Below the rod on which a bee lands, the trigger of our insect trap continues as this part. It links the rod to an adjustable spring, and moves down by 5.2 and up by 0.8.

Heights from the bench, at the position from which both movements count: the rod's root, 1.65 across and 2.5 long, is glued in from the top at z 25.1. A plate with a 2.6 hole is glued round the outside from z 20.4 to 25.1. A bush with a 2.55 bore guides the part between z 13.6 and 15.2, and a lever's ring with a 3.0 hole surrounds it near z 12.

From below comes an M1.6 × 12 bolt. Its tip starts at z 14.3, and it must climb 6.4 further to load the spring, which pulls with 0.55 N at most. A bee weighs only 0.1 g and has to start all this moving within milliseconds, so weight matters. Humidity must not change the fit. Five a year.

A thin tube in aluminium 6061-T6 meets the points on weight and humidity. It doesn't swell in its bush as nylon would, it holds a small thread, and it weighs 2.64 mm² × 13.9 × 0.0027 = 0.1 g. It is round throughout, so it is turned.

The outside is 2.5, which runs in the 2.55 bush and clears the lever's ring by 0.25. It is 13.9 long, from z 25.1 to 11.2. Even when it is lifted by 0.8, its lower end stays below the bush.

The lowest 3.2 is tapped M1.6, two diameters, and the bolt fills 3.1 of that at the start. Above the thread the bore is 1.7, so the bolt climbs freely. At its highest the tip is 9.5 up the tube, and the rod's root begins at 11.4.

The same 1.7 bore takes the root with room for glue. Chamfers of 0.15 on the ends help it into bush and plate.

The model, in build123d:

```python
"""Stem. Its tapped end at z = 0."""

from build123d import *

PLATE_T = 0.7
PLATE_Z = 24.4
PLATE_TOP = PLATE_Z + PLATE_T
STEM_D, STEM_BORE, STEM_FROM, STEM_THREAD = 2.5, 1.7, 11.2, 3.2  # a tube, tapped M1.6 at its foot
STEM_L = PLATE_TOP - STEM_FROM
BUSH_EDGE = 0.15
BOLT_D = 1.6
UP = (Align.CENTER, Align.CENTER, Align.MIN)

with BuildPart() as stem:
    Cylinder(STEM_D / 2, STEM_L, align=UP)
    chamfer(stem.edges().filter_by(GeomType.CIRCLE), BUSH_EDGE)
    with Locations((0, 0, STEM_L)):
        CounterBoreHole(BOLT_D / 2, STEM_BORE / 2, STEM_L - STEM_THREAD)

result = stem.part
```
